Design the fixed half of a folding arm joint for a spraying drone. x runs outward along the arm's axis from the plane where the two halves meet; the hinge pin is at x = 0, y = 17, parallel to z.

- Pin: hardened, 8 mm m6, held fast in this part.
- Moving half: a 20 mm tongue with a 1 mm bearing flange on each side. It swings 130.2°; its back is relieved at 22°.
- Frame clamp: 48 mm bore from x = −106 to −56, with a vertical 5 mm locating pin at x = −81. One part must suit all four corners, where the joint is rolled −22.5°, 19°, 161° or 202.5°.
- Locking collar: square thread 62 × 4, right-handed, from x = −39 to −28. Its 62.4 mm mouth behind the thread must be sealed and kept from shaking loose.
- Two 5.5 mm leads and one of 3.2 mm pass through, and so must a 13 mm plug.
- Load: 371 N across the arm, 588 mm outboard.
- Grit and spray; 2,000 a year.

Most of the shape is round about the arm's axis, so it is turned from 6061-T6 bar and threaded, then milled for the hinge and anodised.

The shank is 48 mm outside and 42 mm inside. At the clamp's mouth the moment is 371 N × 0.644 m = 239 N·m, which gives 53 MPa.

The slot is 22.2 mm wide, so tongue and flanges have 0.2 mm of play. The pin hole is reamed 0.02 mm under size to grip the pin. The back of the lugs slopes at 26°. With the other half's 22° that allows 132° of swing, 1.8° more than needed.

A 24 mm way, 6 mm off centre on the side away from the pin, passes the leads and the plug. Its mouth is countersunk to keep the leads off an edge, but on the pin's side, toward which they bend in folding, the slot cuts the countersink away. There the slot's floor would meet the way in a sharp edge, at x = −10.5, so this edge is rounded to 1.5 mm.

Four locating holes round the shank, one for each roll angle, let one part fit every corner. An O-ring groove behind the thread seals the collar's mouth and adds friction.

CAD program (CadQuery, mm):

```python
"""Hinge fork."""

import math
import cadquery as cq

CORNERS = {"front left": (-1, -1), "front right": (1, -1), "rear left": (-1, 1), "rear right": (1, 1)}
PIN_GRIP = 0.02  # holes that grip an m6 dowel are reamed so much under size
CLAMP_S = 669
CLAMP_L = 50
CLOCK_D = 5
HINGE_S = 588
HINGE_E = 17
HINGE_PIN_D = 8
HINGE_ROLL = {-1: -22.5, 1: 19}  # the front arms swing down, the rear ones up
LUG_R = 8
LUG_ROOM = 8.5
FORK_GAP = 22.2
FORK_WEDGE = 26
SHANK_D = 48
BARREL_D = 59
LOCK_D = 62
LOCK_PITCH = 4
SHANK_FROM, SHANK_TO = HINGE_S - CLAMP_S - CLAMP_L / 2, HINGE_S - CLAMP_S + CLAMP_L / 2
WAY_D = 24
WAY_Y = -6
WAY_CHAMFER = 1.5
LOCK_FROM = -39
LOCK_TO = -28
COLLAR_FROM = -44
LOCK_GROOVE_D = 59.2
LOCK_GROOVE_W = 3.15
THREAD_GROOVE_W = 2.15
FORK_ROOT_D = 59.4
FORK_GROOVE_X = LOCK_FROM - 2.9  # where the thread's helical groove begins, within the O-ring's groove
FORK_OUT = [(SHANK_D / 2 - 1, SHANK_FROM), (SHANK_D / 2, SHANK_FROM + 1), (SHANK_D / 2, SHANK_TO), (28, SHANK_TO), (28, COLLAR_FROM - 0.8), (LOCK_D / 2, COLLAR_FROM - 0.8),
            (LOCK_D / 2, LOCK_TO - 1.5), (BARREL_D / 2, LOCK_TO), (BARREL_D / 2, LUG_R)]
FORK_IN = [(22, SHANK_FROM), (21, SHANK_FROM + 1), (21, -18), (0, -18)]


def sin(degrees):
    return math.sin(math.radians(degrees))


def cos(degrees):
    return math.cos(math.radians(degrees))


def tan(degrees):
    return math.tan(math.radians(degrees))


def spun(outline):
    """A round piece about X, from the (radius, x) points of its half section."""
    return cq.Workplane("XY").polyline([(h, r) for r, h in outline]).close().revolve(360, (0, 0), (1, 0))


def bore(at, along, d, depth):
    return cq.Solid.makeCylinder(d / 2, depth, cq.Vector(*at), cq.Vector(*along))


def roll(corner):
    sx, sy = CORNERS[corner]
    return HINGE_ROLL[sy] if sx * sy < 0 else 180 - HINGE_ROLL[sy]


UPRIGHTS = [(0, sin(roll(c)), cos(roll(c))) for c in CORNERS]  # straight up, as each of the four hinges sees it


def hinge_cut():
    """What is milled off the fork around its lug."""
    far = 40
    r = 5  # rounds the corners between the lug and the stop faces
    reach = math.sqrt((LUG_R + r) ** 2 - r**2)  # from the pin to where the rounding meets a stop face
    turn = math.degrees(math.asin(r / (LUG_R + r)))
    end = 180 - FORK_WEDGE - turn
    return (
        cq.Workplane("XY")
        .moveTo(0, -far)
        .lineTo(0, HINGE_E - reach)
        .tangentArcPoint((LUG_R * sin(turn), HINGE_E - LUG_R * cos(turn)), relative=False)
        .threePointArc((LUG_R, HINGE_E), (LUG_R * cos(end), HINGE_E + LUG_R * sin(end)))
        .tangentArcPoint((-reach * cos(FORK_WEDGE), HINGE_E + reach * sin(FORK_WEDGE)), relative=False)
        .lineTo(-far, HINGE_E + far * tan(FORK_WEDGE))
        .lineTo(-far, 60)
        .lineTo(far, 60)
        .lineTo(far, -far)
        .close()
        .extrude(LOCK_D, both=True)
    )


FORK_SLOT = (-LUG_ROOM - 2, HINGE_E - 16)  # its floor and its closed end


def slot_room():
    """The slot, its floor rounded down into the cables' way, where the leads bend in folding."""
    x, r, lip = FORK_SLOT[0], WAY_D / 2 - 0.02, WAY_CHAMFER  # the rounding ends a hair inside the way, whose bore trims it
    at = lambda along, out: (along, WAY_Y - out)
    slot = (
        cq.Workplane("YZ", origin=(x - 2 * lip, 0, 0))
        .center((FORK_SLOT[1] + LOCK_D) / 2, 0)
        .rect(LOCK_D - FORK_SLOT[1], FORK_GAP)
        .extrude(20 + 2 * lip)
        .edges("|X")
        .fillet(5)
    )
    rounding = (
        cq.Workplane("XY")
        .moveTo(*at(x - lip, r))
        .threePointArc(at(x - lip * (1 - sin(45)), r + lip * (1 - cos(45))), at(x, r + lip))
        .lineTo(*at(x, LOCK_D))
        .lineTo(*at(20, LOCK_D))
        .lineTo(*at(20, 0))
        .lineTo(*at(x - lip, 0))
        .close()
        .revolve(360, (0, WAY_Y), (1, WAY_Y))
    )
    return slot.intersect(rounding)


def way_mouth():
    """The countersink of the cables' way in the fork's stop face."""
    return cq.Solid.makeCone(WAY_D / 2 + 2 * WAY_CHAMFER, WAY_D / 2, 2 * WAY_CHAMFER, cq.Vector(WAY_CHAMFER, WAY_Y, 0), cq.Vector(-1, 0, 0))


def thread_groove(inner, outer, start, turns):
    """The turns of a right-handed square groove about x, between two radii."""
    helix = cq.Wire.makeHelix(LOCK_PITCH, LOCK_PITCH, inner, cq.Vector(0, 0, start))
    turn = (
        cq.Workplane("XZ")
        .polyline([(inner, start), (outer, start), (outer, start + THREAD_GROOVE_W), (inner, start + THREAD_GROOVE_W)])
        .close()
        .sweep(helix, isFrenet=True)
        .rotate((0, 0, 0), (0, 1, 0), 90)
    )
    return [turn.translate((k * LOCK_PITCH, 0, 0)) for k in range(turns)]


fork = spun(FORK_OUT + [(0, LUG_R)] + FORK_IN[::-1])
fork = fork.cut(spun([(LOCK_GROOVE_D / 2, LOCK_FROM - LOCK_GROOVE_W), (LOCK_GROOVE_D / 2, LOCK_FROM), (LOCK_D, LOCK_FROM), (LOCK_D, LOCK_FROM - LOCK_GROOVE_W)]))
for turn in thread_groove(FORK_ROOT_D / 2, LOCK_D / 2 + 1, FORK_GROOVE_X, 4):
    fork = fork.cut(turn)
fork = fork.cut(hinge_cut())
fork = fork.cut(slot_room())
fork = fork.cut(bore((LUG_R, WAY_Y, 0), (-1, 0, 0), WAY_D, 50)).cut(way_mouth())
fork = fork.cut(bore((0, HINGE_E, -LOCK_D / 2), (0, 0, 1), HINGE_PIN_D - PIN_GRIP, LOCK_D))
for up in UPRIGHTS:  # one clocking hole for each corner of the frame
    fork = fork.cut(bore((HINGE_S - CLAMP_S, 0, 0), up, CLOCK_D + 0.1, SHANK_D))

result = fork
```
